Each of the two mileage counters in a speedometer has a gear beside its first drum. One design must serve both places. Distances run along the axle, from the floor of the recess in the drum's side.

- Axle: 3.0 mm steel, fixed while counting.
- Drum: the recess has 20 inner tooth spaces of module 0.8, between radii of 7.8 and 8.9 mm, and is 1.7 mm deep. The gear must turn the drum through them. The drum's 4.6 mm hub ends at 1.85 mm.
- A retaining clip stands at 13.9 mm. A 1 N spring closes the stack against it through the hubs.
- In one place an acetal single-start worm drives the gear at 20 to 1. It has module 0.8 and 6.44 mm pitch diameter; its axis crosses at 6.0 mm, 11.3 mm from the axle's.
- An acetal idler of module 0.8 meshes from 10.5 mm on in that place, and from 8.5 mm on in the other.
- The worm's gear carries up to 20 N mm.

40,000 are needed a year.

Three jobs meet here: worm wheel, spur gear and drum coupling. One straight 20-tooth profile of module 0.8 does all three along its length, so a single simple mould serves both places. Straight teeth touch the worm only at a point. At 20 / 8 = 2.5 N that is acceptable.

The material is nylon, to run on the acetal worm and idler. The tips are 17.36 mm across and plug into the drum's tooth spaces with 0.22 mm of radial room.

The teeth are 13.5 mm long and start 0.1 mm off the recess floor. The hub is set back 1.75 mm at that end, where it meets the drum's hub. At the other end it stands 0.3 mm proud to meet the clip. The spring's force thus passes through the hubs and not the teeth.

Both ends are hollowed to a 1.4 mm web and a rim just over 1 mm, so the moulding cools evenly. The bore is 3.2 mm.

CAD program (FreeCAD, mm):

```python
"""Drive gear, its axis along z. Its left end, at z = 0, plugs into the inner teeth of the counter's first drum, 0.1 mm off the recess floor."""

from math import acos, cos, pi, radians, sin, tan
import FreeCAD as App
import Part
from FreeCAD import Vector

PRESSURE_ANGLE = radians(20)
ADDENDUM = 0.75
DEDENDUM = 1.25
TOOTH_THIN = 0.1
DRIVE_WHEEL = (0.8, 20, 0.1)
GEAR_L = 13.5
GEAR_WEB = 7.8
GEAR_HUB = 0.3
PLAY = 0.2
END_PLAY = 0.1
AXLE_D = 3
PLATE_T = 0.7
HUB_GAP = PLATE_T / 2
FACE_GAP = 0.5
RING_DEPTH = 1.7


def polar(r, angle):
    return Vector(r * cos(angle), r * sin(angle), 0)


def turned(points):
    points = [Vector(r, 0, z) for r, z in points]
    profile = Part.Face(Part.makePolygon(points + points[:1]))
    return profile.revolve(Vector(0, 0, 0), Vector(0, 0, 1), 360)


def fillet_at(solid, z, radius):
    edges = [e for e in solid.Edges if all(abs(v.Z - z) < 1e-5 for v in e.Vertexes)]
    return solid.makeFillet(radius, edges)


def gear_outline(module, teeth, shift, thin=TOOTH_THIN):
    """Involute teeth, the first on +x."""
    pitch = module * teeth / 2
    base = pitch * cos(PRESSURE_ANGLE)
    root, tip = pitch - module * (DEDENDUM - shift), pitch + module * (ADDENDUM + shift)

    def half(r):
        roll = acos(min(1, base / r))
        return (pi / 2 + 2 * shift * tan(PRESSURE_ANGLE) - thin / module) / teeth + tan(PRESSURE_ANGLE) - PRESSURE_ANGLE - tan(roll) + roll

    low = max(base, root - 0.1)
    mid = (2 * low + tip) / 3
    step = 2 * pi / teeth
    outline = []
    for i in range(teeth):
        a = i * step
        outline += [
            Part.LineSegment(polar(root, a - half(low)), polar(low, a - half(low))),
            Part.Arc(polar(low, a - half(low)), polar(mid, a - half(mid)), polar(tip, a - half(tip))),
            Part.Arc(polar(tip, a - half(tip)), polar(tip, a), polar(tip, a + half(tip))),
            Part.Arc(polar(tip, a + half(tip)), polar(mid, a + half(mid)), polar(low, a + half(low))),
            Part.LineSegment(polar(low, a + half(low)), polar(root, a + half(low))),
            Part.Arc(polar(root, a + half(low)), polar(root, a + step / 2), polar(root, a + step - half(low))),
        ]
    return Part.Wire([curve.toShape() for curve in outline])


hub, web = RING_DEPTH + FACE_GAP - HUB_GAP - END_PLAY, (GEAR_WEB - 0.7, GEAR_WEB + 0.7)
left = turned([(0, 0), (6, 0), (5.85, web[0]), (2.7, web[0]), (2.6, hub), (0, hub)])
left = fillet_at(left, web[0], 0.5)
right = turned([(6, GEAR_L), (5.85, web[1]), (2.7, web[1]), (2.6, GEAR_L)])
right = fillet_at(right, web[1], 0.5)

gear = Part.Face(gear_outline(*DRIVE_WHEEL)).extrude(Vector(0, 0, GEAR_L))
gear = gear.cut(left).cut(right)
gear = gear.fuse(Part.makeCylinder(2.6, GEAR_HUB, Vector(0, 0, GEAR_L)))
result = gear.cut(Part.makeCylinder((AXLE_D + PLAY) / 2, GEAR_L + GEAR_HUB))
Part.show(result)
```
